Five slow pivots on a folding conveyor should share one bearing: two rope pulleys 10 mm thick with an 18 mm bore, two hinge lugs 6 mm thick and one stay 8 mm thick, both with 18.5 mm holes. Each turns about an M10 bolt that is tightened fully. The pulleys must be held 6 mm off their mounting face, with a washer at the other end; the lugs and the stay turn against a plate and must not slide off. The pulleys load it most, with up to 2.5 kN. Nobody will grease it, and it stands in the rain. At five to a machine, the need is 2,000 a year.

The bolt has to be tight and the pulley free, so the bush takes the clamping force and the pulley turns on it. Its body is 10.4 mm long, which leaves a 10 mm pulley 0.4 mm of end play. The thinner lug and stay simply have more.

A flange 6 mm thick and 28 mm across sets the pulleys' distance from their mounting face, and keeps the lugs and the stay from sliding off. The bore is 10.5 mm for the M10 bolt. The body is 17.92 mm, a running fit in the pulley's 18 mm.

Under 2.5 kN the pressure is 2,500 / (17.92 × 10) = 14 MPa, light for phosphor bronze at hand speed. Bronze also does not rust fast to the steel around it when it runs dry. At 2,000 a year it is turned from bar and parted off, with no coating.

CAD program (OpenSCAD, mm):

```openscad
// Pivot bush.

$fn = 96;

pulley_w = 10;
bush_d = 18;
pulley_shoulder = 6;
bush_l = pulley_w + 0.4;

bore = 5.25;
flange = 14;
body = bush_d / 2 - 0.04;

eps = 0.01;

difference() {
    union() {
        cylinder(r = flange, h = pulley_shoulder);
        cylinder(r = body, h = pulley_shoulder + bush_l);
    }
    translate([0, 0, -eps])
        cylinder(r = bore, h = pulley_shoulder + bush_l + 2 * eps);
}
```
